This tool cuts 14 mm battery electrodes from coated foil and must stand the 2,600 N that its press can bring. It sits in the flat lower end of a 20 mm ram, in a 10 H7 socket 14.5 mm deep, where an M5 screw from the front clamps it 5 mm above the ram's face. At the bottom of the stroke that face is 21 mm above the top of a die with a 14.00 mm opening, and the punch must then have entered by 1.5 mm. The die floats 0.4 mm each way on its screws and is centred on the clamped punch before they are tightened. A polyurethane sleeve of 13.6 mm bore is stretched over it and slides a little at each cut. Foil needs a clearance of 5 microns a side; 1,000 a year, and users will regrind it.

Five microns a side in a 14.00 mm die sets the diameter at 13.99 mm. Only a hard, ground tool keeps that, so it is D2, turned, hardened to 60 to 62 HRC and ground together with its die.

The body is 22.5 mm long: 21 mm to the die and 1.5 mm into it. The shank is 9.98 x 13 mm, shorter than the socket, so the shoulder carries the load. It has at least 10 microns of slack a side in the socket, twice the clearance in the die, so the die must be centred afresh whenever the punch has been out. A 0.5 mm relief at the shoulder gives the grinding wheel room and lets the shoulder seat flat.

The clamp screw bears on a flat about 0.5 mm deep. Any burr that it raises stays below the ground shank, so the punch still comes out.

The face is hollowed 0.5 mm deep, with a bevel up to a flat rim 0.3 mm wide. The rim lies in one plane and shears the whole circle at once. The sides are plain, so the sleeve can slide.

The part in CadQuery (millimetres):

```python
"""Punch, its cutting rim down at z = 0; the ram's face meets the shoulder at z = 22.5."""

import cadquery as cq

DISC_D = 14
DIE_PLAY = 0.01  # 5 microns a side for foil, ground as a pair
PUNCH_D, PUNCH_L = DISC_D - DIE_PLAY, 22.5
SOCKET_D = 10
SHANK_D, SHANK_L, SHANK_EDGE, SHANK_FLAT, FLAT_L = SOCKET_D - 0.02, 13, 0.8, 4.5, 6
NECK_R = 0.5  # grinding relief under the shank
HOLLOW_D, HOLLOW_H, RIM = 10, 0.5, 0.3  # the face is hollowed to a bevelled rim
CLAMP_Z = 5

punch = (
    cq.Workplane("XZ")
    .moveTo(0, HOLLOW_H)
    .lineTo(HOLLOW_D / 2, HOLLOW_H)
    .lineTo(PUNCH_D / 2 - RIM, 0)
    .lineTo(PUNCH_D / 2, 0)
    .lineTo(PUNCH_D / 2, PUNCH_L)
    .lineTo(SHANK_D / 2, PUNCH_L)
    .threePointArc((SHANK_D / 2 - NECK_R, PUNCH_L + NECK_R), (SHANK_D / 2, PUNCH_L + 2 * NECK_R))
    .lineTo(SHANK_D / 2, PUNCH_L + SHANK_L)
    .lineTo(0, PUNCH_L + SHANK_L)
    .close()
    .revolve(360, (0, 0), (0, 1))
    .faces(">Z")
    .edges()
    .chamfer(SHANK_EDGE)
)
flat = cq.Workplane("XY", origin=(0, -SHANK_FLAT - 0.5, PUNCH_L + CLAMP_Z)).box(SHANK_D, 1, FLAT_L)

result = punch.cut(flat)
```
